- Central shaft of a belt clutch on an engine crankshaft; 20,000 a year. Distances run from the crankshaft taper's large end.
- Crankshaft: 1:10 taper, 26 mm at 0, 30 mm long. An M12 bolt through the post clamps its outer end, at 185 mm, with 31.5 kN.
- Fixed pulley half: 32 mm ground bore from 18 to 39.4 mm, chamfered 0.4 mm at both ends, to be held tight; pushed toward the engine with 2,460 N.
- Sliding hub: 30 mm bronze bushes and two lip seals, working between 44 and 126 mm.
- Stop washer: 25.2 mm bore, 3.04 mm thick, seated at 126 mm.
- Spider, seated on that washer: 25 mm centring bore 5 mm deep, then M24 x 1.5 to 22 mm.
- A cover with a 26 mm hole slides over the outer end.
- A 9/16-18 UNF puller enters from that end and needs 14 mm of thread.
- Torque 25 N m; dust and splashes.

Seals and bushes need a hard, ground journal, while the threads must stay tough. I turn the post from 42CrMo4 bar and induction harden only the journal, ground to 29.96 mm.

The pulley half seats on 32.04 mm, 0.04 mm tight, against a 36 mm collar. Its thrust bears there on about 173 mm², or 14 MPa. The socket is 32 mm deep, so the 30 mm taper can't bottom.

The puller thread follows directly, 18 mm long. Beyond it the bore opens to 15.5 mm, which passes the 14.29 mm puller with 0.6 mm a side. The outer end is 22 mm across and clears the cover's hole by 2 mm all round.

The chamfered end face is the smallest section: 31.5 kN on 139 mm² is 226 MPa, easy for this steel. A 1.5 mm lead-in at the journal's end lets the seals slide on undamaged. A 60° centre in the outer end serves the grinding.

The model, in FreeCAD:

```python
"""Post."""

import math
import FreeCAD as App
import Part
from FreeCAD import Vector

PLAY = 0.04  # running fits, taken off the shaft
FIXED_AT = 11
BOSS_AT = 18
SHOULDER_AT = 126
POST_L = 185
FACE_ANGLE, LAND_R, CONE_R = 12.5, 18, 77  # the fixed cone is flat inside and outside these radii
SLOPE = math.tan(math.radians(FACE_ANGLE))
FIXED_RIM = 15.3
FIXED_H = FIXED_RIM + (CONE_R - LAND_R) * SLOPE
EDGE = 0.4
NOSE_D, SOCKET_D = 36, 26
SOCKET_L, SOCKET_TAPER = 32, 1 / 10  # takes a 1:10 crankshaft taper 30 long
SEAT_D, SEAT_GRIP, JOURNAL_D = 32, 0.04, 30  # seat and bore are both ground
SEAT_END = FIXED_AT + FIXED_H - 0.5
LEAD_L, LEAD_H = 1.5, 0.6  # lead-in for the seals
BORE_D, CENTRE_D = 15.5, 16.5  # the bore passes the puller with 0.6 a side and opens in a 60 degree centre
PULLER_D = 14.29
PULLER_L = 18
WASHER_T = 3.04
SPIDER_AT = SHOULDER_AT + WASHER_T
SPIGOT_D, SPIGOT_L, RELIEF_D, RELIEF_W, TIP_D = 25, 5, 21.8, 3, 22  # the spigot centres the spider
SPIDER_THREAD = 24
SPIDER_H = 22


def post_outside():
    """Corners (r, z) of the post's turned outside, from the engine end."""
    seat, journal, spigot, tip = (SEAT_D + SEAT_GRIP) / 2, (JOURNAL_D - PLAY) / 2, (SPIGOT_D - PLAY) / 2, TIP_D / 2
    relief, thread, thread_end = SPIDER_AT + SPIGOT_L - 0.5, SPIDER_THREAD / 2, SPIDER_AT + SPIDER_H
    return [(NOSE_D / 2 - EDGE, 0), (NOSE_D / 2, EDGE), (NOSE_D / 2, BOSS_AT), (seat, BOSS_AT), (seat, SEAT_END - 1.5), (seat - EDGE, SEAT_END),
            (journal, SEAT_END), (journal, SHOULDER_AT - LEAD_L), (journal - LEAD_H, SHOULDER_AT), (spigot, SHOULDER_AT), (spigot, relief - EDGE),
            (spigot - EDGE, relief), (RELIEF_D / 2, relief), (RELIEF_D / 2, relief + RELIEF_W), (thread, relief + RELIEF_W),
            (thread, thread_end - thread + tip), (tip, thread_end), (tip, POST_L - EDGE), (tip - EDGE, POST_L)]


socket = Part.makeCone(SOCKET_D / 2, (SOCKET_D - SOCKET_L * SOCKET_TAPER) / 2, SOCKET_L)
puller = Part.makeCylinder(PULLER_D / 2, POST_L)
bore_end = SOCKET_L + PULLER_L
bore = Part.makeCylinder(BORE_D / 2, POST_L - bore_end, Vector(0, 0, bore_end))
centre_h = CENTRE_D / 2 / math.tan(math.radians(60 / 2))
centre = Part.makeCone(0, CENTRE_D / 2, centre_h, Vector(0, 0, POST_L - centre_h))

corners = [(0, 0), *post_outside(), (0, POST_L), (0, 0)]
profile = Part.Face(Part.makePolygon([Vector(r, 0, z) for r, z in corners]))
post = profile.revolve(Vector(0, 0, 0), Vector(0, 0, 1), 360)
post = post.cut(socket).cut(puller).cut(bore).cut(centre)

result = post
Part.show(result)
```
